Keeps a spur gear and a ball bearing at their distance on the input shaft of a fan gearbox.

- Datum: the gear's face. The bearing's inner ring begins 38 mm from it.
- The shaft is 35 mm across over this length.
- The gear's bore is 40 mm, with a 0.5 mm chamfer. Its keyway is 12 mm wide, runs right through and reaches 23.3 mm from the axis.
- The bearing's inner ring is 47 mm across; its outer ring stands still and mustn't be touched.
- Turns with the shaft at 540 rpm, in oil.
- The gear makes no thrust; allow 1 kN for knocks.
- It is slid on by hand before the bearing is pressed on.
- Yearly need: 25.

The outside has a narrow window. It must be larger than the 41 mm mouth of the gear's bore, or it would sink in, and smaller than the 47 mm inner ring. I take 46 mm. With a 0.5 mm chamfer, 2 mm of its face bears on the gear all round, except across the keyway; 1 kN spread over those 246 mm² is about 4 MPa, so plain S235 is enough and needs no hardening.

The bore is 35.2 mm, loose enough to slide over the bearing's seat without scoring it. Length is the size that matters: 38 mm, with both faces square to the bore so that the gear and bearing aren't tilted. It is turned from tube, parted off and faced to length. Running in oil, it needs no coating.

CAD program (CadQuery, mm):

```python
"""Wheel spacer."""

import cadquery as cq

WHEEL_W = 28
BEARING = (35, 72, 17)
BEARING_Z = 44
SHOULDER_D = 46
MESH_Z = 8


def ring(bore_d, outside, width, edge=0):
    piece = cq.Workplane("XY").circle(outside / 2).circle(bore_d / 2).extrude(width)
    if edge:
        piece = piece.edges("%CIRCLE").chamfer(edge)
    return piece


SPACER = (BEARING[0] + 0.2, SHOULDER_D, BEARING_Z + MESH_Z - WHEEL_W / 2)

result = ring(*SPACER, 0.5)
```
